Design the end insulator of a needle-wound stator, one piece for both ends; 40,000 a year. Heights in mm from the stator's face.

- Stator: six poles 10 wide with slots between, radii 19.2 to 24.8, middles at 0°, 60° and so on. Notches behind the slots reach radius 25.85: 4.1 wide at 60° and 120°, 2.6 at 240° and 300°.
- Slot liners stand out 0.7 and must not slide out.
- Coils build up 3.8 between radii 18.9 and 23.85; the needle comes in through slot mouths 2.3 wide, which must stay clear.
- At one end, six pins 1 x 6 at radius 23.6, on the slot middles, start at 1.8 and take the wire ends.
- A ring board lies on it at 5.4, with cut-outs 3.3 wide at 30°, 210° and 270°, inward to radius 24.6. Socket pins stick 1 below it, 25.5 above the axis and up to 7 off the middle.
- Room: radii 17.6 to 25.95, 8.5 high.
- Winding heat near 85 °C.

This is a moulding in glass-filled nylon, which insulates and stays stiff at winding heat. A 1 mm plate covers the iron. An inner fence and an outer rim, both 5.4 mm high, hold the end turns, which reach 4.9 mm, and carry the board above them. Six gaps of 3 mm in the fence let the needle through.

Four tongues enter the stator's notches. Two are wide and two narrow, mirrored about the vertical line, so the piece fits one way only and yet serves both ends from one mould.

A boss reaches in from the rim over each slot. It starts 1 mm up, just above the liner's end, and so keeps the liner in. Its 0.94 mm hole grips a pin over 2.1 mm and leaves 1.5 mm of pin under the board for the wire.

Three tapered lugs, unevenly spaced, stand 2.6 mm above the rim and key the board. A groove 2 mm deep in the rim clears the socket's pins.

The part in FreeCAD (millimetres):

```python
"""Insulator."""

import math
import FreeCAD as App
import Part
from FreeCAD import Vector

FRAME = 57.15
HALF = FRAME / 2
POLES = 6
POLE_W = 10
SHOE_R = 19.2
YOKE_R = 24.8
SLOT_CORNER_R = 0.8
DRAFT = 0.5
NEEDLE_GAP = 3
PLATE_T, PLATE_BORE_R, WINDOW_PLAY, FENCE_T, FENCE_H, RIM_R = 1, 17.75, 0.1, 1.05, 5.4, 25.9
RIM_BORE_R = YOKE_R + WINDOW_PLAY
TONGUES = ((60, 4), (120, 4), (240, 2.5), (300, 2.5))  # angle and width: an insulator fits one way only
TONGUE_T = 0.9
TONGUE_L = 2.5
LUG_W = 3
LUG_H = 2.6
LUG_TAPER = 10
LEAD_GROOVE_W = 16
LEAD_GROOVE_DEPTH = 2
LUG_ANGLES = (30, 210, 270)  # uneven: the junction board fits one way only
TERMINAL_R = 23.6
TERMINAL_D = 1
TERMINAL_FOOT = 1.8
TERMINAL_PRESS = 0.06
BOSS_W = 2.8
BOSS_H = 3.9
Z = Vector(0, 0, 1)


def turned(shape, radius, angle):
    """A copy of the shape, moved out along x by radius, then turned about the shaft."""
    return shape.translated(Vector(radius, 0, 0)).rotated(Vector(0, 0, 0), Z, angle)


def lean(length, angle):
    return length * math.tan(math.radians(angle))


def drafted(outline, start, end, angle):
    """The outline, full size at the height start, drawn out to the height end with draft."""
    root = outline(0).translated(Vector(0, 0, start))
    tip = outline(lean(abs(end - start), angle)).translated(Vector(0, 0, end))
    return Part.makeLoft([root, tip], True, True)


def section(points):
    """A ring, revolved about the axis from (radius, height) points."""
    corners = [Vector(r, 0, z) for r, z in points]
    face = Part.Face(Part.makePolygon(corners + corners[:1]))
    return face.revolve(Vector(0, 0, 0), Z, 360)


def rectangle(length, width, inset=0):
    """A rectangle about the origin, drawn in by inset."""
    x, y = length / 2 - inset, width / 2 - inset
    return Part.makePolygon([Vector(-x, -y, 0), Vector(x, -y, 0), Vector(x, y, 0), Vector(-x, y, 0), Vector(-x, -y, 0)])


def rounded_rectangle(length, width, radius, inset=0):
    """A rounded rectangle about the origin, drawn in by inset."""
    r = radius - inset
    x, y = length / 2 - radius, width / 2 - radius
    a = r * math.sqrt(0.5)
    return Part.Wire([
        Part.makeLine(Vector(-x, -y - r, 0), Vector(x, -y - r, 0)),
        Part.Arc(Vector(x, -y - r, 0), Vector(x + a, -y - a, 0), Vector(x + r, -y, 0)).toShape(),
        Part.makeLine(Vector(x + r, -y, 0), Vector(x + r, y, 0)),
        Part.Arc(Vector(x + r, y, 0), Vector(x + a, y + a, 0), Vector(x, y + r, 0)).toShape(),
        Part.makeLine(Vector(x, y + r, 0), Vector(-x, y + r, 0)),
        Part.Arc(Vector(-x, y + r, 0), Vector(-x - a, y + a, 0), Vector(-x - r, y, 0)).toShape(),
        Part.makeLine(Vector(-x - r, y, 0), Vector(-x - r, -y, 0)),
        Part.Arc(Vector(-x - r, -y, 0), Vector(-x - a, -y - a, 0), Vector(-x, -y - r, 0)).toShape(),
    ])


def boss_outline(inset=0):
    """A terminal boss about its pin: round towards the shaft, square where it runs into the rim."""
    r = BOSS_W / 2 - inset
    x = RIM_BORE_R + 0.4 - TERMINAL_R - inset
    return Part.Wire([
        Part.Arc(Vector(0, r, 0), Vector(-r, 0, 0), Vector(0, -r, 0)).toShape(),
        Part.makeLine(Vector(0, -r, 0), Vector(x, -r, 0)),
        Part.makeLine(Vector(x, -r, 0), Vector(x, r, 0)),
        Part.makeLine(Vector(x, r, 0), Vector(0, r, 0)),
    ])


SLOT_ANGLES = [k * 360 / POLES for k in range(POLES)]


def slot_window(inset=0):
    """The winding slot on the x axis, drawn in from the iron by inset."""
    outer, inner = YOKE_R - inset, SHOE_R + inset

    def corner(radius, side):
        angle = side * (math.pi / POLES - math.asin((POLE_W / 2 + inset) / radius))
        return Vector(radius * math.cos(angle), radius * math.sin(angle), 0)

    wire = Part.Wire([
        Part.Arc(corner(outer, -1), Vector(outer, 0, 0), corner(outer, 1)).toShape(),
        Part.makeLine(corner(outer, 1), corner(inner, 1)),
        Part.Arc(corner(inner, 1), Vector(inner, 0, 0), corner(inner, -1)).toShape(),
        Part.makeLine(corner(inner, -1), corner(outer, -1)),
    ])
    slot = Part.Face(wire).extrude(Vector(0, 0, PLATE_T))
    uprights = [e for e in slot.Edges if e.BoundBox.ZLength > PLATE_T / 2]
    return slot.makeFillet(SLOT_CORNER_R - inset, uprights)


def tongues():
    """The four tongues by which an insulator sits in notches at the back of the slots, behind the liners."""
    return [turned(drafted(lambda inset: rounded_rectangle(TONGUE_T, width, 0.25, inset), 0, -TONGUE_L, DRAFT),
                   RIM_BORE_R + TONGUE_T / 2, angle)
            for angle, width in TONGUES]


top, fence, slope = FENCE_H + LUG_H, PLATE_BORE_R + FENCE_T, lean(FENCE_H, DRAFT)
window = slot_window(-WINDOW_PLAY)
needle_way = drafted(lambda inset: rectangle(5, NEEDLE_GAP, inset), top, 0, DRAFT)
lug = drafted(lambda inset: rectangle(3, LUG_W, inset), FENCE_H, top, LUG_TAPER)
boss = drafted(boss_outline, PLATE_T, BOSS_H, DRAFT)
terminal = Part.makeCylinder((TERMINAL_D - TERMINAL_PRESS) / 2, BOSS_H, Vector(0, 0, TERMINAL_FOOT))
lug_ring = section([(RIM_BORE_R + slope, FENCE_H), (RIM_R - slope, FENCE_H), (RIM_R - slope, top), (RIM_BORE_R + slope, top)])
lugs = [lug_ring.common(turned(lug, RIM_R - 0.5, a)) for a in LUG_ANGLES]

# End plate with the outer rim and the inner fence that keep the end turns in place
insulator = section([(PLATE_BORE_R, 0), (RIM_R, 0), (RIM_R - slope, FENCE_H), (RIM_BORE_R + slope, FENCE_H), (RIM_BORE_R, PLATE_T),
                     (fence + slope, PLATE_T), (fence - slope, FENCE_H), (PLATE_BORE_R + slope, FENCE_H)])
insulator = insulator.cut([turned(window, 0, a) for a in SLOT_ANGLES])
insulator = insulator.cut([turned(needle_way, SHOE_R - 0.5, a) for a in SLOT_ANGLES])
insulator = insulator.fuse(lugs).removeSplitter()
insulator = insulator.fuse(tongues()).removeSplitter()
# A boss over each slot holds a terminal pin, and keeps the liner from sliding out
insulator = insulator.fuse([turned(boss, TERMINAL_R, a) for a in SLOT_ANGLES]).removeSplitter()
insulator = insulator.cut([turned(terminal, TERMINAL_R, a) for a in SLOT_ANGLES])
low, high = YOKE_R - 3, HALF
lead_groove = drafted(lambda inset: rounded_rectangle(LEAD_GROOVE_W, high - low, 0.5, inset),
                      FENCE_H, FENCE_H - LEAD_GROOVE_DEPTH, 3)
insulator = insulator.cut(lead_groove.translated(Vector(0, (low + high) / 2, 0)))

result = insulator
Part.show(result)
```
